- Turns a robot's right eyeball ±35° from inside it.
- Datum: centre of the eyeball; -y forward, z up, -x toward the temple; mm.
- Upright pivot screw on the centre: shoulder 2.97 x 5, from its seat at z = -4.35 to its head at z = 0.65.
- Drive link: 2.1 thick, centred on z = 0. Its pin is 7 from the pivot toward the temple and has a 2 x 4 thread.
- Eyeball: cavity of 11.3 radius with a flat floor at y = -6.5. In the floor is a slot 6.2 wide, from z = -4.35 to -1.15, going 2.5 deeper. The ball is glued on.
- Link force: 17 N rated, 51 N stalled. Play shows at once as a wandering gaze.
- 100 a year.

Play decides this part. With the link only 7 mm from the pivot, every 0.1 mm is 0.8° of gaze, so the bore is reamed to 3.0 mm for the 2.97 mm shoulder. The hub is 6.4 mm across and runs from z = -4.25 to 0.5, nearly the whole shoulder, to keep the eye from nodding on its pin.

The rest is a flat layer 3 mm thick with its top at z = -1.25, which leaves the link 0.2 mm. Forward it becomes a 6 mm wide tenon that fills the eyeball's slot with 0.1 mm all round for glue; the slot's sides then take the torque. Toward the temple it becomes a 4.4 mm wide arm, with a boss 4.2 mm deep for the pin's thread. A stall bends the arm to about 20 MPa beside the hub.

PA12 powder printing suits so small a shape, built with the pivot upright.

The model, in build123d:

```python
"""Right eye carrier."""

from build123d import *

PIVOT_D = 3
EYE_PIVOT_L = 5
REAMED = PIVOT_D
PILOT_2 = 1.6
BOSS_D = 5.4
BOSS_L = 4.2
LINK_T = 2.1
PLAY = 0.2
SHORT_HORN = 7
EYE_FLOOR = 6.5
EYE_TENON = (6, 3, 2.5)


def block(x0, x1, y0, y1, z0, z1, mode=Mode.ADD):
    with Locations(((x0 + x1) / 2, (y0 + y1) / 2, (z0 + z1) / 2)):
        Box(abs(x1 - x0), abs(y1 - y0), abs(z1 - z0), mode=mode)


def rod(a, b, d):
    """A round bar, boss or hole from a to b."""
    a, b = Vector(a), Vector(b)
    return Solid.make_cylinder(d / 2, (b - a).length, Plane(a, z_dir=b - a))


def make_left_eye_carrier():
    width, high, deep = EYE_TENON
    top = -LINK_T / 2 - PLAY
    with BuildPart() as carrier:
        block(-width / 2, width / 2, -EYE_FLOOR - deep, -1, top - high, top)
        block(0, SHORT_HORN, -2.2, 2.2, top - high, top)
        add([rod((0, 0, top - high), (0, 0, CARRIER_TOP), 6.4), rod((SHORT_HORN, 0, top - BOSS_L), (SHORT_HORN, 0, top), BOSS_D)])
        add([rod((0, 0, -8), (0, 0, 8), REAMED), rod((SHORT_HORN, 0, -8), (SHORT_HORN, 0, 8), PILOT_2)], mode=Mode.SUBTRACT)
    return carrier.part


EYE_POST_TOP = -LINK_T / 2 - PLAY - EYE_TENON[1] - 0.1
CARRIER_TOP = EYE_POST_TOP + EYE_PIVOT_L - 0.15
left = make_left_eye_carrier()

with BuildPart() as right:
    add(left)
    mirror(about=Plane.YZ, mode=Mode.REPLACE)

result = right.part
```
